Droppings and spilt water from a bird cage fall into this part, which slides out at the front to be washed; 20,000 a year. Heights are from the top of its two runners, widths from the cage's middle. Each runner is a 3 mm wire. Its middle stretch runs 217 mm out, and towards the front and back it slants outward to the wall, 228 mm out, crossing 225 mm about 185 mm from mid-depth. The corner posts it passes between are 456 mm apart, face to face. It stops against the back wall's bars, 226 mm behind the middle, and should end about level with the front wall. Other runners pass 10.5 mm above. The frame is 33 mm below, with corner tabs 18 mm high and 429 mm apart.

It has to hold water and stand scrubbing, so it is one piece without seams, in polypropylene. At this volume an injection mould pays, and it gives an even 2 mm wall.

The outside is 452.5 mm square, which leaves 1.75 mm a side between the posts. A skirt 9 mm deep runs round the rim. Its lower edge rides on the slanting ends of the runners, and it stiffens a wide, thin flange. The rim's top then passes 1.5 mm under the upper runners.

The pan hangs inside the runners, with a mouth 414 mm square before its edge is rounded. It is 30 mm deep overall, so it clears the frame by 12 mm and passes between the corner tabs. Inside it is 28 mm deep and holds about 4.7 litres to the brim. The walls lean 8 degrees, so the part leaves the mould easily, and the 4 mm radius round the floor leaves no sharp corner for dirt.

The part in OpenSCAD (millimetres):

```openscad
// Tray; its origin is in the middle of the rim's top, 9 mm above the top of the runners.

$fn = 96;

BAR = 2;
RAIL = 3;
PITCH = 17;
SET_DOWN = 0.3;                         // crossed wires sink into each other as they are resistance welded
LAYER = (BAR + RAIL) / 2 - SET_DOWN;    // between the centres of a bar and the rail welded across it
ARCH_LAYER = LAYER + 0.05;              // the bars cross the arch on the slant, and sink in less
CORNER = 13.5 * PITCH;                  // corner posts from the middle, and the dome's radius
END_WALL = CORNER - ARCH_LAYER;
DRAWER = 2 * (END_WALL - BAR / 2);      // the tray is square, and stops at the back bars
TRAY_DEPTH = 30;
TRAY_SKIRT = 9;
TRAY_MOUTH = 414;
TRAY_DRAFT = 8;
TRAY_CORNER = 14;
TRAY_WALL = 2;
TRAY_EDGE_R = 4;
TRAY_FLOOR_R = 4;
TRAY_MOUTH_R = 4;
TRAY_ROOT_R = 2;

steps = $fn / 4;                        // facets in a quarter turn


// Profile points are [middle, radius, z]: a rounded square at height z,
// with its corners rounded by radius about points at +-middle.
function rounded_square(p) = [
    for (q = [0:3], i = [0:steps])
        let (
            a = 90 * (q + i / steps),
            sx = (q == 0 || q == 3) ? 1 : -1,
            sy = q < 2 ? 1 : -1
        )
        [sx * p[0] + p[1] * cos(a), sy * p[0] + p[1] * sin(a), p[2]]
];

function arc(middle, x, z, r, from, to) = [
    for (i = [0:steps])
        let (a = from + (to - from) * i / steps)
        [middle, x + r * cos(a), z + r * sin(a)]
];

function reverse(list) = [for (i = [len(list) - 1:-1:0]) list[i]];

// The tray's top face, or a face so far inside its wall, from the skirt up.
function tray_form(inward) =
    let (
        middle = DRAWER / 2 - TRAY_CORNER,
        corner = TRAY_CORNER - inward,
        r = TRAY_EDGE_R - inward,
        z = -inward - r,
        x = corner - (z + TRAY_SKIRT) * tan(TRAY_DRAFT) - r / cos(TRAY_DRAFT)
    )
    concat(
        [[middle, corner, -TRAY_SKIRT]],
        arc(middle, x, z, r, TRAY_DRAFT, 90)
    );

// The hollow of the tray, or the outside of its pan, from the floor up;
// it flares by lip_r into the top face, or into the underside of the rim.
function tray_well(outward, lip_r) =
    let (
        middle = TRAY_MOUTH / 2 - TRAY_CORNER,
        corner = TRAY_CORNER + outward,
        floor_r = TRAY_FLOOR_R + outward,
        floor_z = -(TRAY_DEPTH - TRAY_WALL + outward) + floor_r,
        floor_x = corner + floor_z * tan(TRAY_DRAFT) - floor_r / cos(TRAY_DRAFT),
        lip_z = -outward - lip_r,
        lip_x = corner + lip_z * tan(TRAY_DRAFT) + lip_r / cos(TRAY_DRAFT)
    )
    concat(
        arc(middle, floor_x, floor_z, floor_r, -90, -TRAY_DRAFT),
        arc(middle, lip_x, lip_z, lip_r, 180 - TRAY_DRAFT, 90)
    );

// Skin through the profile's rounded squares, closed by a flat face at each end.
module rounded_solid(profile) {
    n = 4 * (steps + 1);
    last = len(profile) - 1;
    polyhedron(
        points = [for (p = profile) each rounded_square(p)],
        faces = [
            [for (j = [0:n - 1]) j],
            for (i = [0:last - 1], j = [0:n - 1])
                let (
                    k = (j + 1) % n,
                    a = i * n + j,
                    b = (i + 1) * n + j,
                    c = (i + 1) * n + k,
                    d = i * n + k
                )
                each [[a, b, c], [a, c, d]],
            [for (j = [n - 1:-1:0]) last * n + j]
        ],
        convexity = 6
    );
}

// From the pan's underside, out around the rim and down into the hollow.
module tray() {
    rounded_solid(concat(
        tray_well(TRAY_WALL, TRAY_ROOT_R),
        reverse(tray_form(TRAY_WALL)),
        tray_form(0),
        reverse(tray_well(0, TRAY_MOUTH_R))
    ));
}

tray();
```
